This pin joins the levers of a breaker's pole shaft to the insulating link of each pole. On the middle pole it also takes the closing toggle. One design serves all three poles: 9,000 a year.

Measured along the pin from the pole's middle:
- Link: −3 to +2 mm, bore 6.0 mm.
- Two shaft levers: 3.2 to 6.2 mm on both sides, bores 5.98 mm.
- Two toggle links, middle pole only: 6.4 to 9.4 mm on both sides, bores 6.05 mm.
- Closing levers, middle pole only: they pass at 10.3 mm on both sides. With the breaker open and discharged, a 6.3 mm hole in each lines up with the pin and lets it in. Endways, the pole shaft has 0.3 mm of play each way and the closing levers 0.1 mm.

It goes in last, sideways and by hand, and must then stay put without touching the closing levers. The parts on it swing at each of 12,000 operations, in grease.

At the peak of a short circuit the toggle presses with an estimated 4.7 kN, and the pole's link pushes back with 2 kN.

Swinging eyes and a high peak load call for a hard surface on a tough core. The pin is turned from 16MnCr5, case-hardened and then ground to 5.95 mm, which slides into the levers by hand with 0.03 mm of play.

- **Length, 18.4 mm:** when centred it ends 0.2 mm short of each toggle link's outer face, and 1.1 mm clear of the closing levers. It needs that room: the play of link, clip and groove lets the pin slide 0.2 + 0.25 + 0.025 = 0.475 mm to the left, and the end play of shaft and closing levers adds 0.3 + 0.1 mm, which leaves 1.1 − 0.875 = 0.225 mm. A pin of 20 mm, which would fill the toggle links' bores, could run 0.575 mm into the left closing lever's path. The end chamfers are only 0.3 mm, to save bearing length. At worst 1.8 mm of a toggle link's 3 mm still bears on it: at the short-circuit peak that is 2,350 / (1.8 × 5.95), about 220 MPa, which the links' C45 steel stands.
- **Groove:** 5 mm in diameter, for a 0.7 mm clip in the 1.2 mm gap between link and right lever. That one clip, caught between the two, holds the pin both ways.
- **Strength:** the groove is the weakest section. Taken as a free beam, it bends with 2.35 × 5.45 − 1.35 × 2.5 = 9.4 N·m, and 9,400 / (π × 5³ / 32) is about 770 MPa. The levers' bores steady the pin and lower this, but the short-circuit test must confirm it.

The outer poles need less length; they use the same pin.

The model, in CadQuery:

```python
"""Lobe pin. Slid in by hand; its clip lies between the link and one lever, and holds it both ways."""

import cadquery as cq

PRESS = {3: 2.98, 4: 3.98, 5: 4.98, 6: 5.98, 8: 7.98}  # reamed seats of pressed dowel pins
E_CLIP = {5: (11, 0.7), 6: (12, 0.7), 8: (16, 1), 9: (18.5, 1.1)}  # DIN 6799 by groove: outside, thickness
LINK_T = 5
CORE_T = 6
LINK_PIN = 6


def clip_groove(groove, z):
    outside, t = E_CLIP[groove]
    return (
        cq.Workplane("XY", origin=(0, 0, z - 0.025))
        .circle(outside / 2)
        .circle(groove / 2)
        .extrude(t + 0.05)
    )


LOBE_PIN_D, LOBE_CLIP = PRESS[LINK_PIN] - 0.03, LINK_T - CORE_T / 2 + 0.25

result = (
    cq.Workplane("XY", origin=(0, 0, -9.2))
    .circle(LOBE_PIN_D / 2)
    .extrude(18.4)  # clear of the closing levers, however far the pin slides
    .faces("|Z")
    .edges()
    .chamfer(0.3)
    .cut(clip_groove(5, LOBE_CLIP))
)
```
